This is the outer link of a 20 kg robot arm; every kilogram counts, as the elbow drive can bear only about 3 kg more at its middle. With x = 0 on the wrist's bend axis and y along that axis, the roll spindle's 114 mm flange seats at x = -497, with twelve M6 screws on a 98 mm circle; a wrist 108 mm wide swings with a radius of 108 mm between a 76 x 8 mm bearing, whose shoulder is at y = -64, and a 37 x 7 mm bearing at y = 62 to 69. A drive unit 92 mm high, reaching from x = -294 to -27, goes in from the -y side onto a seat at x = -91, y = -76, its front end running in oil, cables enter through the spindle, weight bends it with 220 N m at the flange, and 1,200 are needed a year.

The link must be light and still hold two bearing seats and a drive in line, so it is one hollow casting in A356, sand-cast and heat-treated. The mould parts on the plane through both axes, with an inner core and side cores at the fork. The pads for the hand hole and the two outlets lean 30 degrees from the draw, and their lower flanks undercut the mould by up to 6 mm, so a side core forms these as well.

At the back it is a round tube 130 mm across with 6 mm walls. Forward it widens into a box that opens at the side for the drive unit, which sits on a milled saddle with four M8 threads and two dowels.

The fork is 112 mm wide inside, which leaves 2 mm on each side of the wrist. Its root stands 116 mm from the bend axis, 8 mm clear of the swing.

Both wrist bearings are bored from the -y side in one set-up, so that they line up. Small pads take the outlets, the valve and a hose clip.

The model, in CadQuery:

```python
"""Forearm. Here x counts from the elbow's axis: the wrist's bend axis (J5), which is x = 0 in the brief, stands at x = 835."""

import math
import cadquery as cq

FOREARM = 835
CENTRE = (0, 0)
J5_AXIS = (FOREARM, 0)


def polar(radius, angle, about=CENTRE):
    return about[0] + radius * math.cos(math.radians(angle)), about[1] + radius * math.sin(math.radians(angle))


def bolt_circle(count, d, about=CENTRE):
    return [polar(d / 2, k * 360 / count, about) for k in range(count)]


def bearing_to(a, b):
    return math.degrees(math.atan2(b[1] - a[1], b[0] - a[0]))


def box(u0, v0, u1, v1):
    return [(u0, v0), (u1, v0), (u1, v1), (u0, v1)]


def both_sides(half):
    """Corners that are symmetric about the first axis."""
    return [(u, -v) for u, v in half] + half[::-1]


def inset(corners, by):
    """The corners of an anticlockwise outline with every side moved inward."""
    moved = []
    for before, here, after in zip(corners[-1:] + corners[:-1], corners, corners[1:] + corners[:1]):
        a, b = polar(1, bearing_to(before, here) + 90), polar(1, bearing_to(here, after) + 90)
        k = by / (1 + a[0] * b[0] + a[1] * b[1])
        moved.append((here[0] + k * (a[0] + b[0]), here[1] + k * (a[1] + b[1])))
    return moved


def sign(side):
    return -1 if side[0] == "-" else 1


def point(side, spot, level):
    u, v = spot
    if side[-1] == "X":
        return cq.Vector(level, u, v)
    if side[-1] == "Y":
        return cq.Vector(u, level, v)
    return cq.Vector(u, v, level)


SQUEEZE = 0.2
J5_BEARING_D, J5_BEARING_WIDTH = 76, 8  # crossed rollers
CHEEK_BEARING_D, CHEEK_BEARING_WIDTH = 37, 7  # 6805
J5_SEAL_BORE, J5_SEAL_D = 65, 73
PLATE = 3
MASTER_PIN_D = 6
MARK_D = 3
SPINDLE_FLANGE_D = 114
SPINDLE_FRONT = 338
PASSAGE = 50  # through spindle and tool flange
TUBE_BACK, FORK_ROOT, TUBE_WALL = 325, 719, 6
TUBE_ROWS = [(TUBE_BACK, -65, 65, 65, 64), (490, -66, 66, 66, 65), (590, -66, 86, 63, 42), (660, -66, 102, 61, 24), (FORK_ROOT, -66, 100, 56, 22)]
FORK = 56
SIDE_FLOOR = -72
SIDE_RIM = -112
CHEEK = 102
EQUIPMENT_SEAT, GASKET_SHEET = 118, 1
GASKET = (1 - SQUEEZE) * GASKET_SHEET
SIDE_OUTLINE = both_sides([(516, 42), (566, 58), (862, 58), (902, 22)])
CHEEK_OUTLINE = both_sides([(690, 52), (790, 48), (862, 40), (886, 14)])
PAD_TILT, PAD_LEVEL = -30, 73  # hand hole and tool line outlets
HAND_COVER = box(332, -22, 416, 22)
HAND_HOLE = box(360, -11, 398, 11)
HAND_SEAM = PAD_LEVEL + GASKET
AIR_OUTLET, LEAD_OUTLET = (462, 0), (500, 0)
VALVE_PAD, VALVE_AT = 65, (626, -20)
CARRIER_BACK = 683
BULKHEAD = 744
CARRIER_FRONT = 783
CARRIER_HALF = 46
CARRIER_UNDER = -68
SADDLE, SADDLE_HALF, SADDLE_PLAY = -76, 20, 0.1  # the carrier's seat in the forearm
WEDGE_FOOT = SADDLE - 4.5
WEDGE_FLARE = 1.8
RIM = 10
SIDE_CAVITY = inset(SIDE_OUTLINE, RIM)
NIP = 0.15
J5_SEAT = SIDE_FLOOR + J5_BEARING_WIDTH
CHEEK_SEAT = 62
J5_MASTER_PIN = 30  # ahead of the axis
WRIST_BUNDLE = 12
FOREARM_TIE = 420
DRAFT = 0.022  # slope of cast walls from the parting of their mould, 1.25 degrees
DOWEL_SEAT = 7.97  # the hole that keeps a dowel
PITCH = {3: 0.5, 4: 0.7, 5: 0.8, 6: 1, 8: 1.25, 10: 1.5, 12: 1.75}


def rod(side, spots, d, start, end):
    """Cylinders between two levels."""
    axis = side[-1]
    plane = {"X": "YZ", "Y": "XZ", "Z": "XY"}[axis]
    length = start - end if axis == "Y" else end - start  # XZ looks toward -Y
    return cq.Workplane(plane, origin=point(side, CENTRE, start)).pushPoints(spots).circle(d / 2).extrude(length)


def cone(side, spot, d, start, end, end_d):
    """A cone between two levels."""
    return cq.Workplane(obj=cq.Solid.makeCone(d / 2, end_d / 2, abs(end - start), point(side, spot, start), point(side, CENTRE, end - start)))


def outline(side, level, corners, radius=0):
    wire = cq.Wire.makePolygon([point(side, corner, level) for corner in corners], close=True)
    return wire.fillet2D(radius, wire.Vertices()) if radius else wire


def slab(side, corners, start, end, radius=0):
    return cq.Workplane(obj=cq.Solid.extrudeLinear(outline(side, start, corners, radius), [], point(side, CENTRE, end - start)))


def lofted(side, rows, radius=0):
    """A body through rows (level, corners[, corner radius])."""
    wires = [outline(side, row[0], row[1], row[2] if len(row) > 2 else radius) for row in rows]
    return cq.Workplane(obj=cq.Solid.makeLoft(wires, True))


def crowned(corners):
    """An anticlockwise outline with a ridge on each side that crosses the mould's parting at v = 0."""
    ridged = []
    for a, b in zip(corners, corners[1:] + corners[:1]):
        ridged.append(a)
        if a[1] * b[1] < 0:
            ridged.append(polar(DRAFT * max(abs(a[1]), abs(b[1])), bearing_to(a, b) - 90, (a[0], 0)))
    return ridged


def bore(side, spot, d, top, floor, lead=0):
    hole = rod(side, [spot], d, top, floor)
    if lead:
        hole.add(cone(side, spot, d + 2 * lead, top, top - sign(side) * 2 * lead, d - 2 * lead))
    return hole


def taps(side, spots, d, top, depth, fine=0):
    pitch = fine or PITCH[d]
    core = round(d - pitch + 0.001, 1)
    end = top - sign(side) * depth
    floor = end - sign(side) * 2 * pitch
    return rod(side, spots, d, top, end).add(rod(side, spots, core, end, floor))


class Bolts:
    """A set of socket cap screws: their heads look toward side and bear at level head; the thread is entered at level face."""

    def __init__(self, side, spots, d, length, head, face):
        self.side, self.spots, self.d = side, spots, d
        self.length, self.head, self.face = length, head, face

    def taps(self):
        depth = self.length - abs(self.head - self.face) + 1.5 * PITCH[self.d]
        return taps(self.side, self.spots, self.d, self.face, math.ceil(depth))


SPINDLE_SCREWS = Bolts("-X", bolt_circle(12, 98), 6, 20, SPINDLE_FRONT - 7, SPINDLE_FRONT)
HAND_COVER_SCREWS = Bolts("+Z", box(351, -12, 404, 12), 4, 12, HAND_SEAM + 4, PAD_LEVEL)
AIR_BRACKET_SCREWS = Bolts("+Z", [(590, -8), (590, -32)], 5, 10, VALVE_PAD + PLATE, VALVE_PAD)
VALVE_SCREWS = Bolts("+Z", [(VALVE_AT[0] + x, VALVE_AT[1] + y) for x, y in ((-8, -12), (12, 14))], 8, 35, VALVE_PAD + PLATE + 22, VALVE_PAD)
CLIP_SCREW = Bolts("+Z", [(698, 62)], 5, 8, 63.5, 62)
CARRIER_SCREWS = Bolts("-Y", box(BULKHEAD - 12, -36.5, BULKHEAD + 12, 36.5), 8, 40, SIDE_RIM + 9, SADDLE)
CARRIER_DOWELS = [(BULKHEAD + x, 0) for x in (-12, 12)]
J5_CLAMP_SCREWS = Bolts("-Y", bolt_circle(8, 85, J5_AXIS), 3, 8, SIDE_FLOOR - PLATE, SIDE_FLOOR + NIP)
SIDE_COVER_SCREWS = Bolts("-Y", [(521.5, 0), *both_sides([(546, 46), (611, 52.5), (714, 52.5), (797, 52.5), (886, 29)])], 4, 14, SIDE_RIM - GASKET - 4, SIDE_RIM)
PLUG_D, PLUG_PITCH, PLUG_SEAT = 10, 1, 16  # DIN 908 lubricant plugs
OIL_OUTLET = (800, -92)


def spotted(spot, skin, depth):
    """A small blind hole in a skin."""
    return rod("+Z", [spot], 5, skin + 3, skin - depth)


def tie_bar(x, bundle, start, end):
    """A bar across the harness, with a tongue along it for a cable tie."""
    r = bundle / 2
    bar = slab("Y", box(x + 8, -r - 9, x + 20, -r), start, end, 3)
    return bar.union(slab("X", box(-5, -r - 8.5, 5, -r - 0.5), x - 9, x + 14, 3))


def tube_section(right, left, half):
    return crowned(box(right + DRAFT * half, -half, left - DRAFT * half, half))


def on_pad(piece):
    return piece.rotate((0, 0, 0), (1, 0, 0), PAD_TILT)


def forearm_casting():
    ends = [SPINDLE_FRONT + 20, *(row[0] for row in TUBE_ROWS[1:-1]), FORK_ROOT - 7]
    room = (
        lofted("X", [(x, inset(box(y0, -h, y1, h), TUBE_WALL), r - TUBE_WALL) for x, (_, y0, y1, h, r) in zip(ends, TUBE_ROWS)])
        .union(slab("X", box(FORK + 7, -39, CHEEK - 9, 39), FORK_ROOT - 30, FOREARM - 40, 10))  # the cheek is hollow up to its bearing
        .union(slab("Y", SIDE_CAVITY, SIDE_RIM - 1, SIDE_FLOOR - 2, 8))
        .union(slab("Y", both_sides([*SIDE_CAVITY[:5:-1], (ends[-1], SIDE_CAVITY[5][1])]), SIDE_FLOOR - 4, -26, 8))
        .union(slab("Y", both_sides([(x, SIDE_CAVITY[5][1]) for x in (CARRIER_BACK, ends[-1])]), SIDE_FLOOR - 4, -26, 3))
        .cut(slab("Y", box(BULKHEAD - SADDLE_HALF - 2, -50, BULKHEAD + SADDLE_HALF + 2, 50), SADDLE - 2.5, SIDE_FLOOR))
    )
    for s in (-1, 1):
        room = room.cut(slab("Y", box(BULKHEAD - 12, s * (CARRIER_HALF - 2), BULKHEAD + 12, s * 56), SIDE_RIM - 2, SIDE_FLOOR, 4))
    room = room.cut(slab("Z", box(578, -44, 650, 6), VALVE_PAD - 17, VALVE_PAD, 8)).cut(tie_bar(FOREARM_TIE, WRIST_BUNDLE, -70, 70))

    tube = lofted("X", [(x, tube_section(y0, y1, h), r) for x, y0, y1, h, r in TUBE_ROWS]).faces(">X").edges().fillet(6)
    side = slab("Y", crowned(SIDE_OUTLINE), SIDE_RIM, -FORK, 18).faces(">Y").edges().fillet(4)
    cheek = (
        slab("Y", crowned(CHEEK_OUTLINE), FORK, CHEEK + 0.1, 22)
        .faces(">Y").edges().fillet(12)
        .faces("<Y").edges().fillet(4)
        .intersect(slab("X", tube_section(0, CHEEK, 60), 680, 900))
    )
    valve_pad = box(574, -46, 656, 8)
    body = (
        tube.union(side)
        .union(lofted("Y", [(y, crowned(both_sides(half))) for y, half in ((-62, [(517, 41), (566, 57), (716, 57)]), (-14, [(500, 38), (560, 56), (712, 54)]))], 16))
        .union(cheek)
        .union(lofted("Y", [(70, crowned(box(572, -40, 668, 40))), (EQUIPMENT_SEAT, crowned(box(592, -35, 660, 35)))], 8))
        .union(lofted("Z", [(VALVE_PAD, valve_pad), (VALVE_PAD - 14, inset(valve_pad, -DRAFT * 14))], 8))
        .union(cone("Z", CLIP_SCREW.spots[0], 20, CLIP_SCREW.face - 10, CLIP_SCREW.face, 16))
        .union(on_pad(slab("Z", HAND_COVER, 56, PAD_LEVEL, 18)))
    )
    for spot in (AIR_OUTLET, LEAD_OUTLET):
        body = body.union(on_pad(cone("Z", spot, 26, 56, PAD_LEVEL, 22)))
    return (
        body.cut(room)
        .cut(lofted("Y", [(60, box(582, -31, 660, 31)), (105, box(596, -28, 654, 28))], 6))
        .cut(on_pad(slab("Z", HAND_HOLE, 50, PAD_LEVEL + 1, 10)))
    )


CHEEK_MOUTH = CHEEK_SEAT + CHEEK_BEARING_WIDTH + 1
WEDGE_HALF = CARRIER_HALF + SADDLE_PLAY
FOREARM_CUTS = [
    # equipment seat and cheek
    taps("+Y", box(606, -20, 646, 20), 5, EQUIPMENT_SEAT, 8),
    bore("+Y", J5_AXIS, CHEEK_BEARING_D + 0.5, CHEEK, CHEEK_MOUTH, 1),
    bore("+Y", J5_AXIS, CHEEK_BEARING_D - 0.5, CHEEK_MOUTH, FORK - 1),
    rod("+Y", [(TUBE_BACK + 6, 0)], MARK_D, 65 + 2, 65 - 2),
    rod("+Y", [(FOREARM + J5_MASTER_PIN, 0)], MASTER_PIN_D, CHEEK, FORK - 1),
    # the carrier's seat, with a sloping wall at each end
    slab("-Y", inset(box(BULKHEAD - 30, -CARRIER_HALF, BULKHEAD + 30, CARRIER_HALF), -SADDLE_PLAY), SIDE_RIM, SADDLE, 8.5),
    *(slab("X", [(WEDGE_FOOT, s * WEDGE_HALF), (SIDE_RIM, s * WEDGE_HALF), (SIDE_RIM, s * (WEDGE_HALF + WEDGE_FLARE))], BULKHEAD - 14, BULKHEAD + 14)
      for s in (-1, 1)),
    *(slab("-Y", box(x0, -47.5, x1, 47.5), SADDLE - 3, CARRIER_UNDER + 1, 5.5)
      for x0, x1 in ((698, BULKHEAD - SADDLE_HALF), (BULKHEAD + SADDLE_HALF, CARRIER_FRONT + 3))),
    # J5 bearing and seal
    bore("-Y", J5_AXIS, 95, SIDE_FLOOR - 3, SIDE_FLOOR + NIP),
    bore("-Y", J5_AXIS, J5_BEARING_D, SIDE_FLOOR + NIP, J5_SEAT, 0.5),
    bore("-Y", J5_AXIS, J5_SEAL_D, J5_SEAT, -FORK - 2),
    bore("-Y", J5_AXIS, J5_SEAL_BORE + 3, -FORK - 2, -FORK + 1),
    SIDE_COVER_SCREWS.taps(),
    CARRIER_SCREWS.taps(),
    J5_CLAMP_SCREWS.taps(),
    rod("-Y", CARRIER_DOWELS, DOWEL_SEAT, SADDLE, SADDLE + 15),
    rod("-Y", [J5_AXIS], CHEEK_BEARING_D, FORK - 1, CHEEK_MOUTH + 1),
    # spindle
    bore("-X", CENTRE, SPINDLE_FLANGE_D, TUBE_BACK, SPINDLE_FRONT, 1),
    bore("-X", CENTRE, PASSAGE + 10, SPINDLE_FRONT, SPINDLE_FRONT + 21),
    SPINDLE_SCREWS.taps(),
    # top
    AIR_BRACKET_SCREWS.taps(),
    VALVE_SCREWS.taps(),
    CLIP_SCREW.taps(),
    spotted((680, -70), 58, 4),
    spotted((680, -44), 59, 2),
    spotted((548, 28), 64, 2),
    spotted((626, 111), 36, 4),
    # a lubricant way with the seat and thread of its plug
    rod("-Z", [OIL_OUTLET], PLUG_SEAT, -60, -56.5),
    taps("-Z", [OIL_OUTLET], PLUG_D, -56.5, 11, PLUG_PITCH),
    rod("-Z", [OIL_OUTLET], 6, -56.5, -44),
]
PAD_CUTS = [HAND_COVER_SCREWS.taps(), taps("+Z", [AIR_OUTLET, LEAD_OUTLET], 12, PAD_LEVEL, 18, 1.5)]


def together(cuts):
    tools = cq.Workplane()
    for cut in cuts:
        tools.add(cut)
    return tools


result = (
    forearm_casting()
    .cut(together(FOREARM_CUTS), clean=False)
    .cut(on_pad(together(PAD_CUTS)), clean=False)
)
```
